Two guide pins run through a small fibre ferrule and must not slide out when a plug is drawn off them. Design the part that holds them.

Take the centre of the ferrule's rear face as datum, in mm. That face is 7 wide and 3 high. The pins are 0.7 thick and stand at ±2.3 across it. Each has a neck 0.45 thick and 0.22 long that starts at the face. A fibre ribbon, 3.1 wide and 0.3 thick, leaves the middle of the face and is already fitted, so the part has to go on from one side.

Behind it, a case wall with an opening 5.9 wide takes the plug's push of 11.8 N through this part. The seat there is 7.2 wide. It is fitted once, by hand or machine, without tools. 200,000 a year.

The neck is only 0.22 mm long, so I use 0.2 mm strip. It has to click on and stay, which asks for spring steel; 301 stainless, blanked flat in a progressive die, needs no bends.

The plate covers the ferrule's 7 x 3 mm face, so it reaches about 0.6 mm past the wall's opening on each side, and the plug's push passes through there. Two slots open at one long edge. They are 0.42 mm wide, 0.03 mm less than the pins' necks, and widen to 0.5 mm holes at the pins, where the necks snap home.

A notch 3.5 mm wide between them clears the ribbon. Slots and notch run on 1 mm past the pins' centres, so that the narrow fingers between them can spring aside.

The model, in OpenSCAD:

```openscad
/* Pin keeper. */

$fn = 96;

CORNER_R = 0.3;
MT_FLANGE = [0.8, 7, 3];
PIN_PITCH = 4.6;
KEEPER_T = 0.2;
KEEPER_HOLE = 0.5;
KEEPER_SLOT = 0.42;
KEEPER_NOTCH = 3.5;
KEEPER_RELIEF = 1;  // slots and notch run on past the pins, so that the fingers between them spring

relief_y = KEEPER_RELIEF - MT_FLANGE[2] / 2;

module rounded_rect(size, r) {
    offset(r = r)
        offset(delta = -r)
            square(size, center = true);
}

module at_pins() {
    for (x = [-PIN_PITCH / 2, PIN_PITCH / 2])
        translate([x, 0])
            children();
}

module slots() {
    end_y = (MT_FLANGE[2] - KEEPER_SLOT) / 2;
    translate([0, relief_y])
        at_pins()
            hull()
                for (y = [-end_y, end_y])
                    translate([0, y])
                        circle(d = KEEPER_SLOT);
}

module notch() {
    translate([0, relief_y])
        rounded_rect([KEEPER_NOTCH, MT_FLANGE[2]], CORNER_R);
}

module holes() {
    at_pins()
        circle(d = KEEPER_HOLE);
}

module keeper() {
    linear_extrude(height = KEEPER_T)
        difference() {
            rounded_rect([MT_FLANGE[1], MT_FLANGE[2]], CORNER_R);
            slots();
            notch();
            holes();
        }
}

keeper();
```
